In a small planetary gear that drives a walker's wheel, three planets turn on 4 mm pins that stand in the axle's flange, and their free ends need tying together. Measured from the flange's face toward the motor, the pins are 18 mm from the axis and 120° apart and end at 11.5 mm, the planets' steel sleeves end at 9 mm, and the motor's rotor begins at 13 mm. A 12 mm shaft runs through the middle and is put in from the motor's side with a 16 mm gear on its end, and the motor's windings leave a radius of 26 mm free. The wheel's peak torque of 5 N m acts on the pins at half the planets' width, 4.5 mm from the flange; the space is greased and closed, and 4,000 are needed a year.

At 5 N m each pin carries 5/0.018/3 = 93 N. The ring is held by nothing but the pins. When all three are pushed round alike, it goes round with them, so each pin still works as a cantilever from the flange: 93 N at 4.5 mm bends it with 419 N mm, or 67 MPa, which a plain steel pin bears easily. The ring takes load when one planet pushes harder than the others, and hands part of it to their pins. In 2 mm of plate, even a whole 93 N on a 4 mm pin is only 12 MPa, so mild steel is ample.

The ring also keeps planets and sleeves on their pins. It lies against the sleeves, and 2 mm of air remains to the rotor.

It is 46 mm outside and 22 mm inside. That leaves 3 mm of metal outside each pin and 5 mm inside, and lets the 16 mm gear pass with 3 mm to spare all round. The flat shape is laser-cut, which needs no press tool at this volume. The three holes decide how true the planets run, so they are drilled and reamed to 3.98 mm for a press fit. Tumbling takes off the burrs, which would otherwise end up in the gears, and zinc protects the cut edges.

CAD program (OpenSCAD, mm):

```openscad
// Carrier ring. Ties the planets' pins together. Z points from the motor to the axle's flange, whose face lies at Z = 18.

$fn = 96;

MODULE = 0.8;
SUN = 18;
PLANET = 27;
ORBIT = MODULE * (SUN + PLANET) / 2;
PLANET_ANGLES = [0, 120, 240];
CARRIER_D = 44;
CARRIER_RING = [7, 9];
BORE_D = 22;
PIN_HOLE_D = 3.98;
drilled = true;
eps = 0.01;

module slab(d, start, end) {
    translate([0, 0, start])
        cylinder(d = d, h = end - start);
}

module carrier_holes() {
    for (angle = PLANET_ANGLES)
        rotate([0, 0, angle])
            translate([ORBIT, 0, 0])
                slab(PIN_HOLE_D, CARRIER_RING[0] - eps, CARRIER_RING[1] + eps);
}

module ring() {
    difference() {
        slab(CARRIER_D + 2, CARRIER_RING[0], CARRIER_RING[1]);
        slab(BORE_D, CARRIER_RING[0] - eps, CARRIER_RING[1] + eps);
        if (drilled)
            carrier_holes();
    }
}

ring();
```
